The rotor of a ten-pole servo motor needs a core that carries magnetic flux behind its surface magnets. The core is 50 mm long and built from sheets; you design the sheet, and we need 500,000 a year.

It presses onto a 32.06 mm shaft that has a keyway 4 mm wide and 2 mm deep. The keyway must lie under the middle of one magnet, because the encoder is set from it. The magnets are arcs of 29 mm inner radius, 3.5 mm thick and 30° wide, ten round the core. They are glued, and the gluer needs something to place them against. Peak torque is 18 N m at up to 2,500 rpm. The core should arrive at the press as one piece, and low inertia is welcome.

Half a million sheets a year justify a progressive die, so everything the core needs is stamped into one 0.5 mm sheet of M400-50A; 100 make the 50 mm. Five half-sheared pegs, 2 mm across and 0.25 mm high, drive into the sheet before, and the die delivers a locked pack. Pegs in every sheet would also lock each pack to the one before, in one endless stack. So in the first sheet of every 100 the die punches five 2 mm holes right through in their place, and the next sheet's pegs grip in these. The program draws both: `result` is the sheet with pegs, 99 of every 100, and `first_lamination` is the one that begins a pack.

The outside is 58 mm, to suit the magnets. Ten nibs, 1 mm high and 2.8 mm wide, stand in the 3 mm gaps between them and set their places. The 32 mm bore has 0.06 mm of press on the shaft. A 3.9 mm tab, 1.7 mm high, enters the keyway midway between two nibs, which is under a magnet's middle.

Five 7 mm holes take out weight. They leave 6 mm of iron across the ring. Half a magnet's outer arc is 8.5 mm, so at about 0.9 T in the gap the iron sees some 1.3 T, short of saturation.

The part in build123d (millimetres):

```python
"""Rotor lamination."""

from math import cos, radians, sin
from build123d import *

PRESS = 0.02
SHEET = 0.5
INTERLOCK_D = 2
INTERLOCK_H = 0.25
CORE_D = 58
CORE_BORE = 32
POLES = 10
NIB, AIR_HOLE_D, AIR_HOLE_R = (1, 2.8), 7, 22.5
TAB_W, TAB_DEPTH = 4, 2


def polar(r, angle):
    return r * cos(radians(angle)), r * sin(radians(angle))


UP = (Align.CENTER, Align.CENTER, Align.MIN)


def interlocked(outline, places):
    """A lamination with half-sheared pegs. Each is driven into the pit of the sheet before, so that the die gives out a finished pack."""
    with BuildPart() as sheet:
        extrude(outline, SHEET)
        with Locations(*[(x, y, SHEET) for x, y in places]):
            Cylinder((INTERLOCK_D + PRESS) / 2, INTERLOCK_H, align=UP)
        with Locations(*places):
            Cylinder(INTERLOCK_D / 2, INTERLOCK_H, align=UP, mode=Mode.SUBTRACT)
    return sheet.part


AIR_HOLES = [polar(AIR_HOLE_R, 720 * k / POLES) for k in range(POLES // 2)]
ROTOR_LOCKS = [(-x, -y) for x, y in AIR_HOLES]


def core_bore():
    """The rotor's bore, with the tab that runs in the shaft's keyway."""
    with BuildSketch() as bore:
        Circle(CORE_BORE / 2)
        with Locations((0, CORE_BORE / 2)):
            RectangleRounded(TAB_W - 0.1, 2 * (TAB_DEPTH - 0.3), 0.3, mode=Mode.SUBTRACT)
    return bore.sketch


with BuildPart() as lamination:
    with BuildSketch(mode=Mode.PRIVATE) as outline:
        Circle(CORE_D / 2)
        with PolarLocations(CORE_D / 2, POLES):
            Rectangle(2 * NIB[0], NIB[1])
        add(core_bore(), mode=Mode.SUBTRACT)
        with Locations(*AIR_HOLES):
            Circle(AIR_HOLE_D / 2, mode=Mode.SUBTRACT)
    add(interlocked(outline.sketch, ROTOR_LOCKS))

with BuildPart() as first_lamination:  # begins each pack of 100: holes in place of pegs keep it off the pack before
    extrude(outline.sketch, SHEET)
    with Locations(*ROTOR_LOCKS):
        Cylinder(INTERLOCK_D / 2, SHEET, align=UP, mode=Mode.SUBTRACT)

result = lamination.part
```
